We need the negative end cap for a xenon lamp. It screws into the lamphouse, locates the arc and carries 80 A; 2,000 a year, at up to 230 °C.

Measure everything back from the lamphouse's flat seat, which is 16 mm across. Behind the seat is an M10 x 1.5 hole, 15 mm deep; leave 3 mm of that for solder. The lamp's quartz arm, 19.4 mm in diameter, ends at 35.5 mm, and a glass seal of the same width reaches to 29 mm. Graphite tape 0.75 mm thick lies on the arm from 41.5 to 53.5 mm. A steel collar of 22.93 mm bore is pressed over the cap from 41.5 to 54.5 mm and should squeeze the tape below 0.6 mm. An 8 mm joint at 15.5 to 24.5 mm needs blown air. From it a lead, 9.2 mm at its widest, runs to 2.5 mm and goes on as a 5 mm tail.

Tightening torque is 4 Nm. Before the far end is supported, the lamp's 4 N may hang 200 mm out.

The stud decides this piece. The lead's tail must pass through it to be soldered at the open end, so it has a 5.3 mm hole. A groove, 8.1 mm across and 2 mm wide, lets the thread run right out so that the shoulder seats. The neck there has 29.5 mm² of section. At 4 Nm it sees about 2,000 N, or 68 MPa, and 47 MPa of twist; the hanging lamp adds 0.8 Nm / 43 mm³ = 19 MPa. Half-hard brass stands that easily, and solder, unlike braze, does not soften it.

The stud is 9.5 mm long with 6.5 mm of full thread, and the solder still fits in the hole. A 13.5 mm shoulder meets the seat.

The rest is a shell, 23 mm outside and 20.6 mm inside, turned from the same bar and nickel plated. Eight slits make its mouth a collet that the collar closes on the tape. Four 9 mm windows admit air to the joint and may take a hook spanner, which is to be tested.

The part in FreeCAD (millimetres):

```python
"""Cathode base. z runs from its open mouth to the stud; the lamphouse's seat is at z = 54.5."""

from math import cos, radians, sin, tan

import FreeCAD as App
import Part
from FreeCAD import Vector

shell_d = 23
shell_edge = 1
cathode_shell = 45.5
shell_bore, shell_depth, mouth_chamfer = 20.6, 43, 0.3
lead_in, lead_in_length = 0.4, 1.5  # in the mouth
lead_room_d, lead_room_depth, funnel_angle = 10, 8.5, 118  # room for the lead where it is widest; its cone guides the tail
window, window_start, window_count = 9, 28.5, 4
window_corner = 0.8  # left by the cutter
slit_width, slit_length, slit_count = 1.6, 18, 8
cathode_slit_turn = 22.5
edge_break = 0.4
shoulder_d, shoulder_length = 13.5, 9
stud_d = 10
stud_length = 9.5
stud_chamfer = 1
relief_d, relief_width, relief_round = 8.1, 2, 0.5  # the thread runs right out into this groove, so that the shoulder seats
lead_hole = 5.3
shoulder_end = cathode_shell + shoulder_length
cathode_stud_end = shoulder_end + stud_length
lead_room_end = shell_depth + lead_room_depth
funnel_end = lead_room_end + (lead_room_d - lead_hole) / 2 / tan(radians(funnel_angle / 2))


def lines(*points):
    return Part.makePolygon([Vector(x, 0, z) for x, z in points]).Edges


def quarter_arc(x, z, radius, start):
    """Quarter circle about (x, z), from the angle start."""
    points = [
        Vector(x + radius * cos(radians(a)), 0, z + radius * sin(radians(a)))
        for a in (start, start + 45, start + 90)
    ]
    return [Part.Arc(*points).toShape()]


relief_x = relief_d / 2 + relief_round
profile = Part.Wire(
    lines(
        (lead_hole / 2, funnel_end),
        (lead_room_d / 2, lead_room_end),
        (lead_room_d / 2, shell_depth),
        (shell_bore / 2, shell_depth),
        (shell_bore / 2, lead_in_length),
        (shell_bore / 2 + lead_in, 0),
        (shell_d / 2 - mouth_chamfer, 0),
        (shell_d / 2, mouth_chamfer),
        (shell_d / 2, cathode_shell - shell_edge),
    )
    + quarter_arc(shell_d / 2 - shell_edge, cathode_shell - shell_edge, shell_edge, 0)
    + lines(
        (shell_d / 2 - shell_edge, cathode_shell),
        (shoulder_d / 2, cathode_shell),
        (shoulder_d / 2, shoulder_end - edge_break),
        (shoulder_d / 2 - edge_break, shoulder_end),
        (relief_x, shoulder_end),
    )
    + quarter_arc(relief_x, shoulder_end + relief_round, relief_round, 180)
    + lines(
        (relief_d / 2, shoulder_end + relief_round),
        (relief_d / 2, shoulder_end + relief_width - relief_round),
    )
    + quarter_arc(relief_x, shoulder_end + relief_width - relief_round, relief_round, 90)
    + lines(
        (relief_x, shoulder_end + relief_width),
        (stud_d / 2, shoulder_end + relief_width),
        (stud_d / 2, cathode_stud_end - stud_chamfer),
        (stud_d / 2 - stud_chamfer, cathode_stud_end),
        (lead_hole / 2, cathode_stud_end),
        (lead_hole / 2, funnel_end),
    )
)
shell = Part.Face(profile).revolve(Vector(0, 0, 0), Vector(0, 0, 1), 360)

window_cutter = Part.makeBox(
    2 * shell_d, window, window, Vector(-shell_d, -window / 2, window_start)
)
window_cutter = window_cutter.makeFillet(
    window_corner, [e for e in window_cutter.Edges if e.BoundBox.XLength > shell_d]
)
for i in range(window_count // 2):
    shell = shell.cut(window_cutter.rotated(Vector(0, 0, 0), Vector(0, 0, 1), i * 360 / window_count))

slit = Part.makeBox(
    shell_d / 4, slit_width, slit_length, Vector(shell_d / 2 - shell_d / 8, -slit_width / 2, 0)
)
for i in range(slit_count):
    turn = cathode_slit_turn + i * 360 / slit_count
    shell = shell.cut(slit.rotated(Vector(0, 0, 0), Vector(0, 0, 1), turn))

result = shell.removeSplitter()
Part.show(result)
```
